Inside a ball-shaped pet robot this part carries a 64 g camera head that tilts from level to 45° up, and holds down the battery under it; it has to come off with the head still on, 50,000 a year. From the middle of the tilt axis, the battery's tub is 51 mm wide and ends 16.9 mm below, with screw bosses at 32.6 mm to each side, 24 mm ahead, and studs with 6.5 mm heads at 27.2 mm to each side, 28 mm behind; the wheel motors' leads rise at the middle of the tub's rear wall, 34 mm behind. The head's carrier has 6 mm trunnions, over which 9 mm journals are pushed from outside, between 22.4 and 26.7 mm from the middle; its two arms reach 7 mm below the axis, and 9 mm at 52 mm ahead, and the right one has a tail, rounded to a 3 mm radius about a point 12 mm behind the axis. A stepper with ears 31 mm apart, 8 mm above its shaft, has that shaft 28.6 mm behind and 3.3 mm below the axis, on the left, and drives the head against its end stops with 0.09 N·m, and a 3.6 mm harness needs a hold behind the axis.

A plate 1.8 mm thick covers the tub, all but its front 17 mm, and carries two posts, all in one ABS moulding, so the pivots and the motor's seat keep their distance.

The posts' cradles are open upward and 6.3 mm wide, so the head drops in. The 9.2 mm bores outside them then take the journals, which can't rise through the narrower slot. Round bosses of 13.6 mm back these bores. The left post runs on to the rear and holds the stepper.

Keyhole slots let the plate slide 5.5 mm forward under the studs' heads. The two screws stand out to the sides, where a driver reaches them past the head.

Ribs on the plate stop the head at level, 25 mm ahead of the axis, and at 45°, 8.5 mm behind it. The second takes 0.09 / 0.0085 = 11 N. A small fork grips the harness. It stands 18 mm behind the axis, out of the way of the carrier's tail, which swings at 15 mm round the axis: the front leg's top corner, 14.9 mm behind and 5.1 mm below, is 15.7 mm away, which leaves a gap of 0.7 mm. With the fork 1 mm further forward that corner would be only 14.8 mm away, and the tail would strike it by 0.2 mm at about 20° of tilt. A slide on each side of the mould forms the bosses and cross holes.

The part in FreeCAD (millimetres):

```python
"""Tilt frame. Its rear ears slide under the heads of two studs, and its two screws stand beside the head, so that it comes off the battery with the head on it."""

import math
import FreeCAD as App
import Part
from FreeCAD import Vector

LEFT = Vector(1, 0, 0)
SIDES = (1, -1)
DRAFT, DEEP_DRAFT = 1, 0.6
SMALL_PILOT = 1.75
SMALL_CLEAR = 2.5
SMALL_BOSS = 4.6
WASHER_HEAD_D = 6.5
DECK_Z = -42.5
PACK_H = 22
PACK_L = 72
PACK_Y = -5.7
TUB_X = 25.5
TUB_END_WALL = 2.4
DECK_T = 1.6
LID_T = 1.8
PAD_FITTED = 2
CUSHION_FITTED = 1.3
PACK_Z = DECK_Z + DECK_T + PACK_H / 2
TUB_TOP = PACK_Z + PACK_H / 2 + PAD_FITTED
TUB_Y = tuple(PACK_Y + s * (PACK_L / 2 + CUSHION_FITTED + TUB_END_WALL) for s in (-1, 1))
LEAD_CHANNEL = (4, 1.8)
LID_SCREWS = [(s * 32.6, -24) for s in SIDES]
LID_STUDS = [(s * 27.2, 28) for s in SIDES]
STUD_SLIDE = 5.5
HARNESS_D, HARNESS_FORK = 3.6, (-16, 18)
POST_X, POST_T, CRADLE_END, POST_BOSS_X, JOURNAL_D, PIVOT_BOSS_D = 20.4, 2.4, 21.9, 26.5, 9, 13.6
TRUNNION_D = 6
TILT_RANGE = 45
TILT_MODULE = 0.8
SECTOR_TEETH = 54
TILT_PINION_TEETH = 18
TILT_CENTRES, MESH_ANGLE = TILT_MODULE * (SECTOR_TEETH + TILT_PINION_TEETH) / 2, -360 / SECTOR_TEETH
PINION_AT = (TILT_CENTRES * math.cos(math.radians(MESH_ANGLE)), TILT_CENTRES * math.sin(math.radians(MESH_ANGLE)))
STEPPER_OFFSET = 8
STEPPER_EARS = 31
STEPPER_Z = PINION_AT[1] + STEPPER_OFFSET
CARRIER_DEPTH = 54
CARRIER_T = 2
ARM_X = (16.6, 19.7)
ARM_ROOT = 9
ARM_HUB_R = 7
ARM_TAIL = 12
ARM_TAIL_R = 3


def lean(length, draft=DRAFT):
    return length * math.tan(math.radians(draft))


def boss(tip, way, d, length, draft=DRAFT):
    """A drafted round boss that points along way and is d across at its tip."""
    return Part.makeCone(d / 2 + lean(length, draft), d / 2, length, tip - way * length, way)


def bore(mouth, way, d, depth, draft=0):
    """A hole that runs along way and is d across at its mouth."""
    if draft:
        return Part.makeCone(d / 2, d / 2 - lean(depth, draft), depth, mouth, way)
    return Part.makeCylinder(d / 2, depth, mouth, way)


def rib(x, y, z, draft=DEEP_DRAFT, at_root=False):
    """A drafted block that rises from z[0] to z[1]; the spans x and y hold at its tip, or at its root."""
    height = z[1] - z[0]
    slope = lean(height, draft)
    grow = 0 if at_root else slope
    w, h = abs(x[1] - x[0]) / 2 + grow, abs(y[1] - y[0]) / 2 + grow
    block = Part.makeWedge(-w, 0, -h, slope - h, slope - w, w, height, h, h - slope, w - slope)
    block.rotate(Vector(0, 0, 0), Vector(1, 0, 0), 90)
    block.translate(Vector(sum(x) / 2, sum(y) / 2, z[0]))
    return block


def span(middle, size):
    return middle - size / 2, middle + size / 2


def sided(side, values):
    return tuple(side * v for v in values)


def rounded_plate(x, y, w, h, r):
    """A piece of the lid's thickness with rounded corners, centred on x, y."""
    block = Part.makeBox(w, h, LID_T, Vector(x - w / 2, y - h / 2, TUB_TOP))
    return block.makeFillet(r, [e for e in block.Edges if e.BoundBox.ZLength > LID_T / 2])


def slot_plate(start, end, width):
    """A slot of the lid's thickness between two end centres."""
    a, b = Vector(*start, TUB_TOP), Vector(*end, TUB_TOP)
    cap = (b - a).normalize() * (width / 2)
    side = Vector(-cap.y, cap.x, 0)
    wire = Part.Wire([
        Part.LineSegment(a - side, b - side).toShape(),
        Part.Arc(b - side, b + cap, b + side).toShape(),
        Part.LineSegment(b + side, a + side).toShape(),
        Part.Arc(a + side, a - cap, a - side).toShape(),
    ])
    return Part.Face(wire).extrude(Vector(0, 0, LID_T))


def round_plate(x, y, r):
    return Part.makeCylinder(r, LID_T, Vector(x, y, TUB_TOP))


def open_seat(x, d, height, length, flare):
    """A half-round seat that is open upward, with draft; flare is a lead-in at its mouth."""
    r, top = d / 2, d / 2 + lean(height)
    side = [(r, 0), (top, height - 2 * flare), (top + flare, height)]
    start = x - length / 2
    points = [Vector(start, y, z) for y, z in side + [(-y, z) for y, z in side[::-1]]]
    arc = Part.Arc(points[-1], Vector(start, 0, -r), points[0]).toShape()
    wire = Part.Wire([arc] + Part.makePolygon(points).Edges)
    return Part.Face(wire).extrude(Vector(length, 0, 0))


def stepper_ears():
    return [(PINION_AT[0] + s * STEPPER_EARS / 2, STEPPER_Z) for s in SIDES]


def arm_edge(depth):
    """Half the height of a carrier arm, so far in front of the axis."""
    return ARM_HUB_R + (ARM_ROOT - ARM_HUB_R) * depth / (CARRIER_DEPTH - CARRIER_T)


def trunnion_seat(x, high):
    return open_seat(x, TRUNNION_D + 0.3, high + 0.05, 14, 0.8)


def post_top(side):
    return STEPPER_Z + 4.5 if side > 0 else PIVOT_BOSS_D / 2 + 1.2


top, tilt = TUB_TOP + LID_T, math.radians(TILT_RANGE)

plate = rounded_plate(0, 2, 2 * TUB_X - 0.2, 60, 2).multiFuse([
    rounded_plate(POST_X + POST_T / 2 - 2, 38, POST_T + 5, 22, 1),
    slot_plate(LID_SCREWS[1], LID_SCREWS[0], 7),
    rounded_plate(0, LID_STUDS[0][1] + 2, 2 * LID_STUDS[0][0] + 8.6, 7.6, 0.8),
])
openings = [round_plate(x, y, SMALL_CLEAR / 2) for x, y in LID_SCREWS]
openings += [slot_plate((x, y - STUD_SLIDE), (x, y), SMALL_BOSS + 0.3) for x, y in LID_STUDS]
openings += [round_plate(x, y - STUD_SLIDE, WASHER_HEAD_D / 2 + 0.25) for x, y in LID_STUDS]
# clear of the motors' leads as it slides
openings.append(rounded_plate(0, TUB_Y[1], 2 * LEAD_CHANNEL[0] + 2, 2 * STUD_SLIDE + 2, 2))
plate = plate.cut(openings).removeSplitter()

solids, cuts = [], []
for s, rear in ((1, 48.5), (-1, 11)):
    high = post_top(s)
    side = [(-12, top), (rear, top), (rear - 0.5 if s > 0 else 8.5, high), (-8.5, high), (-12, top)]
    post = Part.Face(Part.makePolygon([Vector(0, y, z) for y, z in side])).extrude(Vector(s * 30, 0, 0))
    post = post.makeFillet(2.5, [e for e in post.Edges if e.BoundBox.ZMin > high - 0.1 and e.BoundBox.XLength > 1])
    solids.append(post.common(rib(sided(s, (POST_X, POST_X + POST_T)), (-20, 60), (top, 15), at_root=True)))
    pivot = Vector(s * POST_BOSS_X, 0, 0)
    solids.append(boss(pivot, LEFT * s, PIVOT_BOSS_D, 4.5))
    cuts.append(trunnion_seat(s * POST_BOSS_X, high))
    cuts.append(bore(pivot, LEFT * -s, JOURNAL_D + 0.2, POST_BOSS_X - CRADLE_END))
    cuts.append(bore(pivot, LEFT * -s, JOURNAL_D + 1.2, 0.6, 45))
    solids.append(rib(sided(s, (14, 29)), span(-25, 1.4), (top, -arm_edge(25.7))))  # it stops the carrier where the camera is level
solids.append(rib(span(0, 29), span(-25, 1.4), (top, top + 2)))
# The carrier's tail meets this rib at full tilt
solids.append(rib((-POST_X - 0.5, -ARM_X[0] + 1), span(ARM_TAIL * math.cos(tilt), 1.4), (top, -ARM_TAIL * math.sin(tilt) - ARM_TAIL_R)))
for s in SIDES:  # the sleeved harness is pressed into this fork, which stands clear of the carrier's tail
    solids.append(rib(span(HARNESS_FORK[0], 4), span(HARNESS_FORK[1] + s * (HARNESS_D / 2 + 0.6), 1.4), (top, top + 10)))
solids.append(rib(span(HARNESS_FORK[0], 1.4), span(HARNESS_FORK[1], HARNESS_D + 1), (top, top + 4)))
cuts.append(bore(Vector(POST_X - 1, *PINION_AT), LEFT, 9.2, 5))
for y, z in stepper_ears():
    solids.append(boss(Vector(POST_BOSS_X - 0.3, y, z), LEFT, SMALL_BOSS, 4.2))
    cuts.append(bore(Vector(POST_X - 1, y, z), LEFT, SMALL_PILOT, 8))

result = plate.multiFuse(solids).removeSplitter().cut(cuts).removeSplitter()
Part.show(result)
```
